Design the front plate of a camera head. It holds two lens windows and a lamp in line with the cameras behind them, and keeps rain out.

Datum: the plate's centre and its front face; z runs up.
- Head opening: 78 × 69, corner radius 8. The plate sits inside it on foam, round an inner opening of 68 × 59.
- Screws: M3 into the head at x ±31, z ±27, in corner bosses that reach into the inner opening as far as x ±27, z ±23. Round each screw a stop of 7.5 diameter holds the 3 thick foam at 2.
- Lens rings: barrel 27 diameter and 3 long, front flange 30, at x ±17.5, z 8.
- Lamp: a rounded slot shape 36 × 8 at z -18; its body behind is 40 × 12.
- Camera carrier: a flat plate whose front lies 32 behind the face; M3 screws from behind at x ±27, z -14. With cameras it weighs under 0.1 kg.
- Outdoors, with vibration. 60 a year.

What matters is that the lenses, lamp and cameras share one reference, so the plate and the camera supports are a single print in PA12, painted matt.

The plate is 77.4 × 68.4 mm, leaving 0.3 mm all round in the head. It is 3 mm thick, so the lens rings' barrels end flush with its back. Their holes are 27.2 mm and the lamp's slot 0.2 mm over size, which leaves a thin gap for glue; that glue also seals them.

Two posts, 9 mm thick and 29 mm long, reach back to the camera carrier. They pass through the head's inner opening, 2.5 mm clear of the lamp's body and nearly 6 mm from the lens holes. Heat-set inserts in their ends take the M3 screws, so the cameras can be changed often.

Screws through four 3.4 mm holes near the corners press the plate's edge evenly on the foam. The holes lie inside the foam's sealing line, so the screws are set in sealant; without it rain would get in along them.

The model, in build123d:

```python
"""Camera face. Drawn with its front at z = 0, looking along +z; y runs up here, as z does in the brief."""

from build123d import *

CLEAR = {3: 3.4, 4: 4.5, 5: 5.5, 6: 6.6, 8: 9, 12: 12.2}  # clearance holes
TRUSS_Z = 414
TRUSS_T = 8
TRUSS_TOP = TRUSS_Z + TRUSS_T
BASE_H = 33
BASE_TOP = TRUSS_TOP + BASE_H
HEAD_W = 84
HEAD_TOP = 530
HEAD_R = 11
HEAD_WALL = 3
FACE_T = 3
FACE_PLAY = 0.3
FACE_SCREWS = [(sx * 31, sz * 27) for sx in (1, -1) for sz in (1, -1)]
LENS_X = 17.5
LENS_UP = 8
LENS_SEAT = 27
LAMP, LAMP_UP = (36, 8), -18
CARRIER_BACK = 32
CARRIER_POSTS = [(27, -14), (-27, -14)]
INSERT = {3: (4, 4), 4: (5, 6)}  # heat-set inserts: hole and length


def circles(plane, places, d):
    with BuildSketch(plane) as sketch:
        with Locations(*places):
            Circle(d / 2)
    return sketch.sketch


def level(z):
    return Plane.XY.offset(z)


FACE_INSET = HEAD_WALL + FACE_PLAY
FACE_OUTLINE = (HEAD_W - 2 * FACE_INSET, HEAD_TOP - BASE_TOP - 2 * FACE_INSET, HEAD_R - FACE_INSET)

lenses = [(LENS_X, LENS_UP), (-LENS_X, LENS_UP)]
with BuildPart() as face:
    with BuildSketch():
        RectangleRounded(*FACE_OUTLINE)
        with Locations(*lenses):
            Circle(LENS_SEAT / 2 + 0.1, mode=Mode.SUBTRACT)
        with Locations((0, LAMP_UP)):
            SlotOverall(LAMP[0] + 0.2, LAMP[1] + 0.2, mode=Mode.SUBTRACT)
        with Locations(*FACE_SCREWS):
            Circle(CLEAR[3] / 2, mode=Mode.SUBTRACT)
    extrude(amount=-FACE_T)
    extrude(circles(level(-FACE_T), CARRIER_POSTS, 9), FACE_T - CARRIER_BACK)
    extrude(circles(level(-CARRIER_BACK), CARRIER_POSTS, INSERT[3][0]), 6, mode=Mode.SUBTRACT)

result = face.part
```
